- Closes the outer end of a handle's hub, and keeps a push button in it.
- Datum: the hub's outer face; plus is outward.
- Hub: painted aluminium, 49.4 mm across at this face, with a round recess of 42.6 mm that narrows slightly inward.
- Button: 29 mm across, its top at +3.5 mm. Its flange, 34 mm across, rests just under the datum and is 2 mm thick. The button travels 4 mm inward.
- A spring pushes the button outward with 13 N, 22 N when pressed.
- Seen and touched every day; no screw should show.
- Splashes and cleaning agents.
- 4,000 a year.

The button needs a rim to stop it, and the hub needs a clean edge. A flat ring does both. It is injection moulded in PC-ABS, which is tough and looks good without paint.

The ring is 2.5 mm thick and as wide as the hub's face, 49.4 mm, with a 2 mm radius on its outer edge. Its hole is 29.6 mm: the button slides with 0.3 mm a side, while its flange catches by 2.2 mm all round. The button's top stands 1 mm proud of the ring, so a finger finds it.

A collar reaches 3 mm into the recess, with about 0.1 mm of play a side. It centres the ring and gives the adhesive a second face. Its inside, 38.3 mm or more, leaves the flange free to travel. Bonding is enough for a spring of 13 N, and shows no screw.

The model, in CadQuery:

```python
"""Hub cap. Its axis is x, and outward is +x; the datum, the hub's outer face, lies at x = HUB_X."""

import cadquery as cq

HUB_D = 50
BUTTON_D = 29
HUB_X = 234.5
CAP_X = 237

# The half section, as (x, radius), turned about the x axis
cap = (
    cq.Workplane("XY")
    .moveTo(HUB_X, (BUTTON_D + 0.6) / 2)
    .lineTo(CAP_X, (BUTTON_D + 0.6) / 2)
    .lineTo(CAP_X, (HUB_D - 0.6) / 2 - 2)
    .tangentArcPoint((-2, 2), relative=True)
    .lineTo(HUB_X, (HUB_D - 0.6) / 2)
    .lineTo(HUB_X, (HUB_D - 7.7) / 2)
    .lineTo(HUB_X - 3, (HUB_D - 7.8) / 2)
    .lineTo(HUB_X - 3, (HUB_D - 11.5) / 2)
    .lineTo(HUB_X, (HUB_D - 11.7) / 2)
    .close()
    .revolve(360, (0, 0, 0), (1, 0, 0))
)

result = cap
```
